A speed knob for a bench stirrer turns a 6 mm shaft, flatted to 4.5 mm, that ends 8 mm above a sloping panel; a bought spring clip, 0.3 mm thick and 4.5 mm long, goes between shaft and knob. Measured from the panel's face on the shaft's axis, the fixed parts beneath include a threaded bush to 3 mm height, a collar of 13.2 to 14.2 mm radius to 2.5 mm, and a stop 40 degrees wide, pointing down the slope, from 9 to 9.8 mm radius at its 6.2 mm top and widening outward to 11.7 mm at 3 mm height. Travel is 270 degrees, with the shaft's flat facing up the slope at its middle; the ends take a 0.6 N m twist, drips must not reach the shaft freely, the setting must be readable from above, and 20,000 a year are wiped with ethanol.

The twist should go from the fingers to the stop without passing through the shaft, so the lug sits at the skirt. It spans 50 degrees, since 360 less 270 of travel and 40 of stop leaves that. It meets the stop over 3.2 mm of height at about 10 mm radius, where 0.6 N m makes 60 N.

I mould the knob in polypropylene for the ethanol, cored from below to a 1.5 mm wall. The lug is a box with 1.2 mm walls, and two webs tie its flanks to the hub. The skirt is 28.4 mm across and ends 0.5 mm above the collar, covering it against drips.

The hub starts at 3.5 mm, clear of the bush. Its bore is 0.06 mm tighter than the clip and narrows inward, so the clip presses in; a chamfer leads it. A raised pointer on the dome lies over the lug and shows the setting.

The part in CadQuery (millimetres):

```python
"""Knob. The origin lies on the panel's face; the pointer is along +y."""

from math import asin, atan2, cos, radians, sin, sqrt, tan
import cadquery as cq

WALL = 2
DRAFT = 1
LEAD_IN = 0.4
KNOB_R = 14.2
TRAVEL = 270
STOP_IN_R = 9
STOP_ARC = 40
SKIRT_Z, KNOB_EDGE_Z, KNOB_TOP_Z, KNOB_DRAFT, KNOB_EDGE_R = 3, 8, 9.5, 3, 0.4
POINTER_FROM, POINTER_TO, POINTER_R = 3.3, 12, 0.8
KNOB_WALL, HUB_T, HUB_Z = 1.5, 1.1, 3.5
LUG_T, LUG_ARC = 1.2, 360 - TRAVEL - STOP_ARC
WEB_T, WEB_Z, WEB_ANGLE = 1, 4, 20
INDEX = 180  # turns the flat to the pointer's side: both face up the slope at half travel
CLIP_T, CLIP_PRESS = 0.3, 0.06  # spring clip in the hub, whose draft tightens it further in
SPINDLE_D, SPINDLE_FLAT, SPINDLE_L = 6, 4.5, 10
CLIP_L = SPINDLE_L - WALL - HUB_Z


def slope(height, angle=DRAFT):
    return height * tan(radians(angle))


def flatted(d, flat):
    """Section of a shaft with one flat."""
    y = d / 2 - flat
    x = sqrt((d / 2) ** 2 - y**2)
    return cq.Workplane("XY").moveTo(x, y).threePointArc((0, d / 2), (-x, y)).close()


def spindle_section(more):
    return flatted(SPINDLE_D + more, SPINDLE_FLAT + more)


def bead(start, end, r):
    """A round-ended rib between two points."""
    run = cq.Vector(*end) - cq.Vector(*start)
    return (
        cq.Workplane(cq.Plane(origin=start, xDir=(1, 0, 0), normal=run.toTuple()))
        .workplane(offset=-r)
        .circle(r)
        .extrude(run.Length + 2 * r)
        .edges("%CIRCLE")
        .fillet(0.9 * r)
    )


def knob_dome(inset):
    r = KNOB_R - inset
    edge, top = (r - slope(KNOB_EDGE_Z - SKIRT_Z, KNOB_DRAFT), KNOB_EDGE_Z - inset), (0, KNOB_TOP_Z - inset)
    half = atan2(top[1] - edge[1], edge[0])  # half the angle of the crown's arc
    crown_r = edge[0] / sin(2 * half)
    middle = (crown_r * sin(half), top[1] - crown_r * (1 - cos(half)))
    return (
        cq.Workplane("XZ")
        .moveTo(*top)
        .lineTo(0, SKIRT_Z)
        .lineTo(r, SKIRT_Z)
        .lineTo(*edge)
        .threePointArc(middle, top)
        .close()
        .revolve(360, (0, 0, 0), (0, 1, 0))
        .faces("%CONE")
        .edges(">Z")
        .fillet(KNOB_EDGE_R)
    )


def flared(section, z, height):
    """A solid that widens upwards by its draft; section(grow) draws its outline."""
    foot = section(0).val().translate(cq.Vector(0, 0, z))
    head = section(slope(height, DRAFT / 2)).val().translate(cq.Vector(0, 0, z + height))
    return cq.Workplane(obj=cq.Solid.makeLoft([foot, head], True))


def hub_section(grow):
    return spindle_section(2 * (CLIP_T + HUB_T + grow))


def lug_section(grow):
    def flank(r, inset, side=1):
        angle = radians(LUG_ARC / 2) - asin(inset / r)
        return side * r * sin(angle), r * cos(angle)

    r_in, r_web, r_out = STOP_IN_R - grow, STOP_IN_R + LUG_T + grow, KNOB_R - 1 + grow
    outside, inside = -grow, LUG_T + grow
    return (
        cq.Workplane("XY")
        .moveTo(*flank(r_in, outside, -1))
        .threePointArc((0, r_in), flank(r_in, outside))
        .lineTo(*flank(r_out, outside))
        .lineTo(*flank(r_out, inside))
        .lineTo(*flank(r_web, inside))
        .threePointArc((0, r_web), flank(r_web, inside, -1))
        .lineTo(*flank(r_out, inside, -1))
        .lineTo(*flank(r_out, outside, -1))
        .close()
    )


def web_section(grow):
    start, end = SPINDLE_D / 3, STOP_IN_R + LUG_T / 2
    return cq.Workplane("XY").center(0, (start + end) / 2).rect(WEB_T + 2 * grow, end - start + 2 * grow)


ends = [(0, r, KNOB_TOP_Z - (KNOB_TOP_Z - KNOB_EDGE_Z) * (r / KNOB_R) ** 2) for r in (POINTER_FROM, POINTER_TO)]
knob = knob_dome(0).union(bead(*ends, POINTER_R)).cut(knob_dome(KNOB_WALL))

hub = flared(hub_section, HUB_Z, KNOB_TOP_Z - HUB_Z - 1)
knob = knob.union(hub.rotate((0, 0, 0), (0, 0, 1), INDEX))

# stop lug, boxed to the skirt
knob = knob.union(flared(lug_section, SKIRT_Z, KNOB_EDGE_Z - KNOB_EDGE_R - SKIRT_Z))

# two webs tie its flanks to the hub
web = flared(web_section, WEB_Z, KNOB_EDGE_Z - WEB_Z)
for side in (-1, 1):
    knob = knob.union(web.rotate((0, 0, 0), (0, 0, 1), side * WEB_ANGLE))

# takes the clip for a 6 x 4.5 flatted spindle
socket = spindle_section(2 * CLIP_T - CLIP_PRESS).extrude(CLIP_L, taper=DRAFT / 2)
knob = knob.cut(socket.rotate((0, 0, 0), (0, 0, 1), INDEX).translate((0, 0, HUB_Z)))
mouth_r = SPINDLE_D / 2 + CLIP_T + HUB_T / 2
knob = knob.edges(
    cq.selectors.BoxSelector(
        (-mouth_r, -mouth_r, HUB_Z - 0.1), (mouth_r, SPINDLE_FLAT / 2, HUB_Z + 0.1), boundingbox=True
    )
).chamfer(LEAD_IN)

result = knob
```
